A blood analyzer prepares white cells in an acrylic mixing cup at 37 °C. This part keeps the cup warm, together with the reagent that is about to go into it.

Given, with the cup's axis as datum:
1. The cup is 23.9 mm outside and straight for 68 mm. Its narrow lower bore holds the liquid and begins at the lower end of that length.
2. A holder grips the cup 58 mm above that lower end.
3. The reagent waits in a steel tube, 14 mm outside and 12 mm inside, upright at 31 mm from the axis toward a wall. It must hold three doses of 1 mL. End plugs take 2 mm at each end.
4. The wall is 51 mm from the axis, a sheet cover 21 mm to one side, and the front frame's sheet 19 mm to the other.
5. Heat comes from one cartridge, 6 x 30 mm, 20 W.

All three are bonded in with heat-conducting compound. 1,000 a year.

Cup, reservoir and heater share one aluminium block, so a single cartridge and its thermistor serve both liquids.

The reservoir sets the height. Three mL in a 12 mm bore need 27 mm, and the plugs take 4 more, so the block is 32 mm high. That also covers the 30 mm cartridge.

The cartridge stands between the other two, 18 mm from the cup's axis. This leaves webs of 2.9 mm on both sides of it, so heat has about the same short way to each bore. The outer walls are also about 2.9 mm, which gives a block of 56 x 30 mm.

The bores are 0.05 to 0.2 mm over their parts, for the bonding compound.

The block weighs about 90 g. At 20 W it warms from 20 to 37 °C in roughly 70 s (90 × 0.9 × 17 / 20), before its contents are counted.

The cup's liquid follows much more slowly, because its 10 mm bore lies behind 7 mm of acrylic. Over the block's height that wall resists with about 23 K/W (ln(23.9 / 10) / (2π × 0.19 × 0.032)), and the 2.5 mL inside take 10 J/K. The wall's own 12 cm³ take another 20 J/K, of which about a quarter counts, because most of the wall warms before the liquid. That gives a time constant of about 6 minutes (23 × (10 + 5) = 345 s). So the block keeps the cup's liquid warm but can't warm it quickly: what goes into the cup must come in warm, and after a cold start the cup's liquid needs about 17 minutes more than the block to come within 1 K (6 × ln 17).

Outline and all three through bores are milled in one set-up.

The model, in CadQuery:

```python
"""Cup jacket. Keeps the cup, and the sheath reagent that is dosed into it, at 37 C."""

import cadquery as cq

BATH_D = 24
HEATER_TUBE = (14, 1)
CARTRIDGE = (6, 30)
JACKET = ((-41, 15), 30, 32)
JACKET_BORES = (-31, -18)
GLUE_GAP = 0.05

JACKET_RESERVOIR, JACKET_CARTRIDGE = [(bore, 0) for bore in JACKET_BORES]
BATH_R = BATH_D / 2 - 0.05

x, wide, high = JACKET
jacket = (
    cq.Workplane("XY")
    .center(sum(x) / 2, 0)
    .box(x[1] - x[0], wide, high, centered=(True, True, False))
    .edges("|Z")
    .fillet(3)
    .faces(">Z")
    .workplane(origin=(0, 0, high))
    .hole(2 * (BATH_R + 2 * GLUE_GAP))
    .pushPoints([JACKET_RESERVOIR])
    .hole(HEATER_TUBE[0] + 2 * GLUE_GAP)
    .pushPoints([JACKET_CARTRIDGE])
    .hole(CARTRIDGE[0] + GLUE_GAP)
)

result = jacket
```
